We need the floor and two long walls of the bottom compartment of a portable tool box. Take the datum on the bench, under the middle of the box.

- End panels close both ends from inside, outer faces 215 mm from the middle. Their 13 mm flanges lie on the floor and walls and stop 5.5 mm below the rim.
- Two trays rest on the long rims, 111 mm above the bench, with the walls' outer faces 100 mm from the middle. Each weighs up to 3 kg loaded. In use a tray lifts, moves 78 mm outward and lands on the same rim.

The compartment holds up to 15 kg of loose tools, is snatched up at three times that, and is set down on rough benches. Hands reach over the rims all day. The whole box may weigh only 3.5 kg, so keep this piece light. It is painted and used in damp vans. Quantity: 40,000 a year.

Light, stiff enough and safe to reach over: that points to thin sheet with its stiffness folded in. I use 0.6 mm DC01, embossed, cut and hemmed in a progressive die, then folded to a U on the brake.

Both rims have open hems, 5 mm deep and turned inward. They remove the raw edge, stiffen the wall and give the trays a rounded seat 1.8 mm wide instead of a sheet edge. The hem ends above the end panels' flanges.

A flat 0.6 mm floor would give under loose tools, so seven ribs run across it at 50 mm pitch, 10 mm wide on top and 1.5 mm high. They rise inward, away from the bench.

Four round feet, 10 mm across, are pressed 1.5 mm downward at 380 x 181 mm. They keep the floor's paint off the bench and lie clear of the wall bends and the end flanges. With the feet, the 109.5 mm shell puts its rim at 111 mm.

CAD program (FreeCAD, mm):

```python
"""Base shell. Its origin is the middle of the floor's underside, 1.5 mm above the brief's datum on the bench."""

import math

import FreeCAD as App
import Part
from FreeCAD import Vector

LENGTH, WIDTH, RIM_Z = 430, 200, 111
BASE_T = 0.6
HEM = 5  # open hems, turned inward
EMBOSS = 1.5  # height of feet and floor ribs
FOOT_D, FOOT_PITCH = 10, (380, 181)
RIB_L, RIB_W, RIB_PITCH, RIBS = 178, 10, 50, 7  # across the floor
BASE_H = RIM_Z - EMBOSS


def channel(width, height, t):
    """A shell: floor, two walls and their hems."""
    y, top = width / 2, height - 1.5 * t
    hem_end = top - (HEM - 1.5 * t)
    c = math.sqrt(0.5)

    def pt(py, pz):
        return Vector(-LENGTH / 2, py, pz)

    def line(a, b):
        return Part.LineSegment(pt(*a), pt(*b)).toShape()

    def arc(a, b, c):
        return Part.Arc(pt(*a), pt(*b), pt(*c)).toShape()

    edges = [
        line((0, 0), (y - 2 * t, 0)),
        arc((y - 2 * t, 0), (y - 2 * t + 2 * t * c, 2 * t - 2 * t * c), (y, 2 * t)),
        line((y, 2 * t), (y, top)),
        arc((y, top), (y - 1.5 * t, top + 1.5 * t), (y - 3 * t, top)),
        line((y - 3 * t, top), (y - 3 * t, hem_end)),
        line((y - 3 * t, hem_end), (y - 2 * t, hem_end)),
        line((y - 2 * t, hem_end), (y - 2 * t, top)),
        arc((y - 2 * t, top), (y - 1.5 * t, top + 0.5 * t), (y - t, top)),
        line((y - t, top), (y - t, 2 * t)),
        arc((y - t, 2 * t), (y - 2 * t + t * c, 2 * t - t * c), (y - 2 * t, t)),
        line((y - 2 * t, t), (0, t)),
        line((0, t), (0, 0)),
    ]
    half = Part.Face(Part.Wire(edges)).extrude(Vector(LENGTH, 0, 0))
    return half.fuse(half.mirror(Vector(0, 0, 0), Vector(0, 1, 0))).removeSplitter()


straight = RIB_L - RIB_W
r_top, r_bottom = RIB_W / 2, RIB_W / 2 + EMBOSS
section = Part.makePolygon([
    Vector(-r_bottom, -straight / 2, 0),
    Vector(r_bottom, -straight / 2, 0),
    Vector(r_top, -straight / 2, EMBOSS),
    Vector(-r_top, -straight / 2, EMBOSS),
    Vector(-r_bottom, -straight / 2, 0),
])
middle = Part.Face(section).extrude(Vector(0, straight, 0))
end = Part.makeCone(r_bottom, r_top, EMBOSS, Vector(0, straight / 2, 0), Vector(0, 0, 1), 180)
rib = middle.multiFuse([end, end.rotated(Vector(0, 0, 0), Vector(0, 0, 1), 180)]).removeSplitter()
ribs = [rib.translated(Vector((i - (RIBS - 1) / 2) * RIB_PITCH, 0, 0)) for i in range(RIBS)]

foot = Part.makeCone(FOOT_D / 2, FOOT_D / 2 + EMBOSS, EMBOSS)
feet = [
    foot.translated(Vector(sx * FOOT_PITCH[0] / 2, sy * FOOT_PITCH[1] / 2, -EMBOSS))
    for sx in (-1, 1)
    for sy in (-1, 1)
]

up = Vector(0, 0, BASE_T)
result = (
    channel(WIDTH, BASE_H, BASE_T)
    .multiFuse([r.translated(up) for r in ribs] + feet)
    .cut(ribs + [f.translated(up) for f in feet])
    .removeSplitter()
)
Part.show(result)
```
